- Bottom of a lift-off vial rack: 89 vials stand on it, and it lets the rack seat in one position only.
- Datum: rack axis, underside; angles from the driving pin.
- Turntable below: flat, 200 across, with a 4 mm pin standing 3 up at radius 35.
- Above: a perforated disc, 236 across and 3 thick, lies flat on the floor.
- Handle: its 44 mm spigot comes down through both and centres the rack on the turntable's 40 mm hub; M3 threads at radius 27, at 60°, 180° and 300°.
- Eight posts tapped M2.5 at radius 100.5, the first at 5.625°.
- Vials: 16 across, outermost at radius 107.
- Load 2.5 kg. Water, sugar solutions, ethanol.
- 100 a year.

Polypropylene withstands all the samples, and a 3 mm sheet carries them easily: the outer vials overhang the turntable by only 15 mm. The floor has no holes under the vials, so a leaking vial does not drip straight through. At 233 mm it stays just inside the disc above.

A bore of 44.1 mm centres it on the handle's spigot. The pin enters a slot 4.2 mm wide that is 1 mm longer radially. The slot thus fixes the angle only and does not fight the centring. A 0.5 mm chamfer leads the pin in. Since there is just one slot, a rack set down wrongly stands 3 mm high at the pin and drops home when twisted.

All screws are countersunk from below, so that nothing stands out toward the turntable. The eight M2.5 sinks are 5.6 mm across, because the cone of an ISO 14581 head is based on 5.5 mm. Sinks of 4.7 mm, the width of the head's rim, would leave the heads up to (5.5 - 4.7) / 2 = 0.4 mm proud, and the rack would ride on them at the turntable's edge. Slot, sinks and outline are routed from the same side, in one set-up.

The part in FreeCAD (millimetres):

```python
"""Rack floor."""

import math
import FreeCAD as App
import Part
from FreeCAD import Vector

DISC = 3
RACK_FLOOR_D = 233
DISC_BREAK = 0.5
SPACER_RING = (100.5, 8, 180 / 32)
GRIP_RING = (27, 3, 60)
SPIGOT_HOLE = 44.1
DRIVE_PIN_X = 35
DRIVE_SLOT = (1, 4.2)
DRIVE_LEAD_IN = 0.5


def polar(radius, angle):
    return radius * math.cos(math.radians(angle)), radius * math.sin(math.radians(angle))


def ring(radius, count, first=0):
    return [polar(radius, first + 360 * k / count) for k in range(count)]


CLEARANCE = {2.5: 2.9, 3: 3.4, 4: 4.5}
COUNTERSINK = {2.5: 5.6, 3: 6.72, 4: 8.96}  # an M2.5 head's cone is based on 5.5, though its rim is only 4.7


def half_section(points):
    corners = [Vector(x, 0, z) for x, z in points]
    return Part.Face(Part.makePolygon(corners + corners[:1]))


def bore(x, y, d, depth, lead_in):
    hole = Part.makeCylinder(d / 2, depth, Vector(x, y, 0))
    return hole.fuse(Part.makeCone(d / 2 + lead_in, d / 2, lead_in, Vector(x, y, 0)))


def countersunk(spots, d, depth):
    lead_in = (COUNTERSINK[d] - CLEARANCE[d]) / 2
    return [bore(x, y, CLEARANCE[d], depth, lead_in) for x, y in spots]


def slot(x, y, width, depth, length):
    r = width / 2
    left, right = x - length / 2, x + length / 2
    a, b = Vector(left, y - r, 0), Vector(right, y - r, 0)
    c, d = Vector(right, y + r, 0), Vector(left, y + r, 0)
    outline = Part.Wire([
        Part.LineSegment(a, b).toShape(),
        Part.Arc(b, Vector(right + r, y, 0), c).toShape(),
        Part.LineSegment(c, d).toShape(),
        Part.Arc(d, Vector(left - r, y, 0), a).toShape(),
    ])
    return Part.Face(outline).extrude(Vector(0, 0, depth))


floor = half_section([
    (SPIGOT_HOLE / 2, 0),
    (RACK_FLOOR_D / 2 - DISC_BREAK, 0),
    (RACK_FLOOR_D / 2, DISC_BREAK),
    (RACK_FLOOR_D / 2, DISC),
    (SPIGOT_HOLE / 2, DISC),
]).revolve(Vector(0, 0, 0), Vector(0, 0, 1), 360)

floor = floor.cut(slot(DRIVE_PIN_X, 0, DRIVE_SLOT[1], DISC, DRIVE_SLOT[0]))
slot_rim = [
    e for e in floor.Edges
    if abs(e.CenterOfMass.z) < 1e-4
    and e.CenterOfMass.distanceToPoint(Vector(DRIVE_PIN_X, 0, 0)) < DRIVE_SLOT[1]
]
floor = floor.makeChamfer(DRIVE_LEAD_IN, slot_rim)

floor = floor.cut(countersunk(ring(*SPACER_RING), 2.5, DISC))
floor = floor.cut(countersunk(ring(*GRIP_RING), 3, DISC))

result = floor
Part.show(result)
```
